Four cables, 4 to 6 mm thick, pass through the middle of a forearm drive. Round them spins a hollow input shaft at up to 3,000 rpm. The cables must never touch it. We need a guard that turns slowly with the forearm.

Zero is the output face of the reducer, and the motor's side is negative. The output has a 26 mm bore. Behind it the fast shaft has a 27 mm bore and ends in a pulley, whose screw heads reach to −105.5. On the positive side a steel spindle is bolted to the output face. It has a recess 36.2 mm wide and 3 mm deep there, and a 30 mm opening beyond. The cable bundle is 17.5 mm across. The reducer is sealed, so the guard stays dry. One per robot, 300 a year.

The guard has to fit between a 17.5 mm bundle and a 26 mm bore. I choose a tube of 21 mm inside and 25 mm outside. That leaves 1 mm of air to the spinning shaft and 0.5 mm in the output's bore.

Acetal suits it: it slides well on cable jackets, and it would do little harm if it ever brushed the shaft. It turns cleanly from bar with a 2 mm wall.

The tube reaches to −112, 6.5 mm past the pulley's screw heads, so the cables are still covered where they enter. At the other end a rim, 36 mm in diameter and 3 mm thick, fills the spindle's recess. The spindle traps it against the output face, so the guard turns with the forearm and needs no screws. A small chamfer on the far end helps it through the bores. The cables twist and rub over the bore's two edges whenever the forearm rolls, and sharp edges would cut their jackets. Both edges are therefore rounded to a 1 mm radius; at the far end that leaves 0.5 mm of flat beside the chamfer.

The model, in build123d:

```python
"""Roll sleeve. Here z = 0 is its end on the motor's side; the reducer's output face, the brief's zero, lies at z = 112."""

import math
from build123d import *

LEAD = 0.5  # lead-in chamfers
ROLL_SLEEVE_L = 112


def chamfered(points):
    """Corners (a, b), or (a, b, r): a fillet of r, or, if r is negative, a chamfer, which is worked out here."""
    out = []
    for before, p, after in zip(points[-1:] + points[:-1], points, points[1:] + points[:1]):
        if len(p) > 2 and p[2] < 0:
            out += [tuple(p[i] - p[2] * (q[i] - p[i]) / math.dist(p[:2], q[:2]) for i in (0, 1)) for q in (before, after)]
        else:
            out.append(p)
    return out


def polygon(points):
    points = chamfered(points)
    face = Face(Wire.make_polygon([p[:2] for p in points]))
    for a, b, r in (p for p in points if len(p) > 2):
        face = face.fillet_2d(r, [face.vertices().sort_by_distance((a, b, 0))[0]])
    return face


def half_section(profile):
    """A profile of (radius, height), ready to be revolved about Z."""
    return Plane.XZ * polygon(profile)


def machine(cuts):
    """Takes the features off the part that is being built."""
    for cut in cuts:
        add(cut.swarf(), mode=Mode.SUBTRACT)


SLEEVE_RIM, SLEEVE_RIM_T = 36, 3
# Both edges of the bore are rounded, for the cables rub over them
ROLL_SLEEVE = [(10.5, 0, 1), (12.5, 0, -LEAD), (12.5, ROLL_SLEEVE_L), (SLEEVE_RIM / 2, ROLL_SLEEVE_L), (SLEEVE_RIM / 2, ROLL_SLEEVE_L + SLEEVE_RIM_T), (10.5, ROLL_SLEEVE_L + SLEEVE_RIM_T, 1)]
profile = ROLL_SLEEVE
cuts = ()

with BuildPart() as piece:
    revolve(half_section(profile))
    machine(cuts)

result = piece.part
```
